Design the input shaft of a belt slide. All positions run along the shaft from the middle of its bearing block, in mm.

Two ball bearings, 12 x 28 x 8, sit with their inner faces at ±10.4 and outer faces at ±18.4. Lips in the block hold the outer rings, with 0.1 of float each way. Between the bearings go an aluminium pulley, 16 long, and two flanges, 2.35 long each, all with 14 H7 bores. The pulley's wall is only 2.2 at its thinnest.

On one side the shaft leaves the block, whose face is at 20, and must stand out 28 from it. The customer slides on a coupling with a 12 mm bore and one set screw, over an h7 shaft.

The motor stalls at 2 N m, the belt pulls with up to 570 N, and the speed reaches 800 rpm, in both directions. 800 needed a year.

Torque has to pass from a set screw to a thin-walled pulley. A keyway in a 14 mm bore is 2.3 mm deep and would cut through the 2.2 mm wall, so the pulley is pressed onto a barrel of 14.03 mm. I estimate 8 to 21 N m of grip across the H7 tolerance, against 2 N m, but only if the whole overlap counts. In the widest bore that is 0.012 mm. Flattened roughness takes about 0.006 of it, and 30 K of warming another 0.005, since aluminium grows more than steel. The 0.001 mm left grips with about 0.7 N m, so a plain barrel could fall 1.3 N m short and slip.

So the barrel has a fine straight knurl, 0.05 mm proud, from 1 to 7 on the input end's side, which cuts its own splines in the pulley. Its 73 ridges pass on the 2 N m at 2000 / 7 / (73 × 6 × 0.05) = 13 MPa, and the pulley's 6061-T6 yields at about 240. The pulley is pressed on from the other end, so that the plain half centres it first, and each flange from its own end, clear of the knurl.

The barrel is 20.8 mm long, 0.1 more than pulley and flanges together. Its ends are the shoulders for the bearings. Short tapers at both ends start the parts straight. Beside each shoulder a groove, 11.6 mm in diameter and 1 mm wide, gives the grinding wheel room to run out.

The shaft is turned from C45, and its bearing seats are ground to 12 k5. Bending in the middle is 285 × 14.4 / 269 = 15 MPa, so strength decides nothing here.

The input end is 11.98 mm, which comes to 12 h7 once plated, so that the bearing and the coupling slide over it. A flat 0.5 mm deep and 25 mm long takes the set screw and keeps its burr off the bore.

The part in FreeCAD (millimetres):

```python
"""Drive shaft."""

import FreeCAD as App
import Part
from FreeCAD import Vector

RAIL_W = 40
EYE_LIP = 1.5
SEAT_Y = RAIL_W / 2 - EYE_LIP
HUB_BORE = 14  # H7, in pulley and flanges
SHAFT_D, SHAFT_OUT, SHAFT_EDGE = 12, 28, 0.5  # the journals are 12 k5
INPUT_D = 11.98  # 12 h7 once plated: the bearing and the buyer's coupling slide over it
FLAT_DEEP = 0.5
FLAT_L = 25
BEARING_W = 8
BEARING_Y = SEAT_Y - BEARING_W - 0.1  # the shaft's shoulders: the set floats 0.2 between the lips
BARREL_D, BARREL_LEAD = HUB_BORE + 0.03, (0.15, 0.6)  # between the shoulders, a press fit in pulley and flanges, and the taper at its ends
KNURL_Z = (1, 7)  # a fine straight knurl on the barrel, which cuts its own splines in the pulley
KNURL_OUT, KNURL_TEETH = 0.05, 73  # how far it stands proud, and its ridges, at a pitch of 0.6
RELIEF_D, RELIEF_W = 11.6, 1  # for the grinding wheel, at each shoulder


def pulley_shaft(reach):
    """Along z, the barrel's middle at 0: a journal on either side of it, and beyond the upper one the input end, if it reaches so far."""
    (taper, taper_l), journal, barrel = BARREL_LEAD, SHAFT_D / 2, BARREL_D / 2
    half = [(barrel, BEARING_Y - taper_l), (barrel - taper, BEARING_Y), (RELIEF_D / 2, BEARING_Y),
            (RELIEF_D / 2, BEARING_Y + RELIEF_W), (journal, BEARING_Y + RELIEF_W), (journal, SEAT_Y)]
    end = [(INPUT_D / 2, SEAT_Y), (INPUT_D / 2, reach)] if reach > SEAT_Y else []
    outline = [(0, -SEAT_Y), *((r, -z) for r, z in half[::-1]), *half, *end, (0, reach), (0, -SEAT_Y)]
    wire = Part.makePolygon([Vector(r, 0, z) for r, z in outline])
    shaft = Part.Face(wire).revolve(Vector(0, 0, 0), Vector(0, 0, 1), 360)
    rims = [e for e in shaft.Edges if isinstance(e.Curve, Part.Circle)
            and min(abs(e.CenterOfMass.z + SEAT_Y), abs(e.CenterOfMass.z - reach)) < 1e-4]
    return shaft.makeChamfer(SHAFT_EDGE, rims)


DRIVE_REACH = RAIL_W / 2 + SHAFT_OUT

blank = pulley_shaft(DRIVE_REACH)

# the knurl: square bars sunk in the barrel, with one corner out
bar_r, corner = BARREL_D / 2 - 3 * KNURL_OUT, 4 * KNURL_OUT
square = Part.makePolygon([Vector(bar_r + x, y, KNURL_Z[0]) for x, y in
                           ((corner, 0), (0, corner), (-corner, 0), (0, -corner), (corner, 0))])
bar = Part.Face(square).extrude(Vector(0, 0, KNURL_Z[1] - KNURL_Z[0]))
bars = [bar.rotated(Vector(0, 0, 0), Vector(0, 0, 1), (k + 0.5) * 360 / KNURL_TEETH) for k in range(KNURL_TEETH)]
shaft = blank.multiFuse(bars).removeSplitter()

# for a coupling's set screw
flat = Part.makeBox(SHAFT_D, SHAFT_D, FLAT_L,
                    Vector(SHAFT_D / 2 - FLAT_DEEP, -SHAFT_D / 2, DRIVE_REACH - FLAT_L))

result = shaft.cut(flat)
Part.show(result)
```
